A magnetic gasket seals the door of an undercounter −80 °C freezer. Design one upright side of its frame; each door takes two, so 4,000 are needed a year.

Sizes in mm, measured sideways from the door's centreline:
- The door has a groove at 282, 4.4 wide and 4 deep.
- The cabinet offers a painted steel flange from 270 to 297.5. It stands 10 from the door's inner face when shut.
- A second, inner lip needs the room up to 269.
- A magnet strip of 9 × 3 runs the full length. The whole frame, 2.56 m round, should pull with about 77 N, or 30 N per metre.
- The frame's centre lines measure 564 × 717, and its corners must be airtight.
- If only the free side is iced, a 150 N pull at the handle puts 150 × 563 / 568 = 149 N on this part. It must stay in its groove.
- The seat is near room temperature and is wiped with 70% ethanol.

With only 30 N per metre to move it, the magnet needs a very limp carrier. The section is therefore a hollow bellows, 21 wide and 10 high, with side walls of 0.5. The magnet's pocket hangs from the crown with 4.7 mm of air beneath it, so it can move to meet the flange. Only 0.5 mm of material covers the magnet, because each further tenth of gap costs pull.

The pocket is 9.4 × 3.3 inside, because in one of exactly the strip's size, 9 × 3, a strip over 0.7 m long would jam in the soft TPE. The extra height lies toward the base, so the cover over the magnet stays at 0.5. The horizontal sides need the same pocket, so that its walls meet at the mitres.

The base is 1 mm thick and carries a barbed foot. The barbs measure 5.2 across for a groove of 4.4, and a slit between the two legs lets them spring in. Whether they hold 149 N has to be tested.

The section is constant, so it is extruded in TPE, which also welds by heat. Both ends are sawn at 45°, with 717 on the groove's line. The mitres meet the horizontal sides and are welded into closed corners.

The part in CadQuery (millimetres):

```python
"""Gasket upright. x = 0 is the groove's line, 282 from the door's centreline, and +x points outward; y = 0 is the door's inner face, and +y points to the cabinet; z = 0 is at mid-length."""

import cadquery as cq

FRONT = 50
DOOR_LOW = 25
DOOR_TOP = 773
DOOR_T = 40
DOOR_H = DOOR_TOP - DOOR_LOW
GASKET_H = DOOR_H - 31
DART, GROOVE, POCKET, BELLOWS = 4.4, 4, (9.4, 3.3), 0.5  # the pocket has play for a magnet strip of 9 x 3
POCKET_Y = FRONT - DOOR_T - BELLOWS - POCKET[1] / 2


def dart(length):
    """The barbed foot; it is slit, so that its two legs spring against the groove."""
    half, slit = DART / 2, 0.9
    return (
        cq.Workplane("XY")
        .polyline([(0, -1), (slit, -1), (slit, -GROOVE), (half - 0.3, -GROOVE), (half + 0.4, -2.5), (half + 0.1, -2), (half + 0.2, 0), (half + 0.2, 1), (0, 1)])
        .mirrorY()
        .extrude(length, both=True)
    )


def gasket(length):
    """A bellows, thin enough for the magnet in its pocket to draw it on to the cabinet."""
    high, (w, t), b, half, crown = FRONT - DOOR_T, POCKET, BELLOWS, 10.5, 8
    skin = (
        cq.Workplane("XY")
        .polyline([(0, 0), (half, 0), (half, high - 3), (crown, high), (0, high)])
        .mirrorY()
        .extrude(length, both=True)
    )
    cavity = (
        cq.Workplane("XY")
        .polyline([(0, 1), (half - b, 1), (half - b, high - 3.2), (crown - b / 2, high - b), (0, high - b)])
        .mirrorY()
        .extrude(length, both=True)
    )
    magnet = cq.Workplane("XY").center(0, POCKET_Y)
    pocket = magnet.rect(w + 2 * b, t + 2 * b).extrude(length, both=True)
    hollow = cq.Workplane("XY").center(0, POCKET_Y).rect(w, t).extrude(length, both=True)
    return skin.cut(cavity).union(dart(length)).union(pocket).cut(hollow)


length = GASKET_H

# both ends are mitred at 45 degrees, the long side at +x
reach = 20
mitre = (
    cq.Workplane("XZ")
    .polyline([
        (-reach, -length / 2 + reach),
        (reach, -length / 2 - reach),
        (reach, length / 2 + reach),
        (-reach, length / 2 - reach),
    ])
    .close()
    .extrude(reach, both=True)
)

result = gasket(length).intersect(mitre)
```
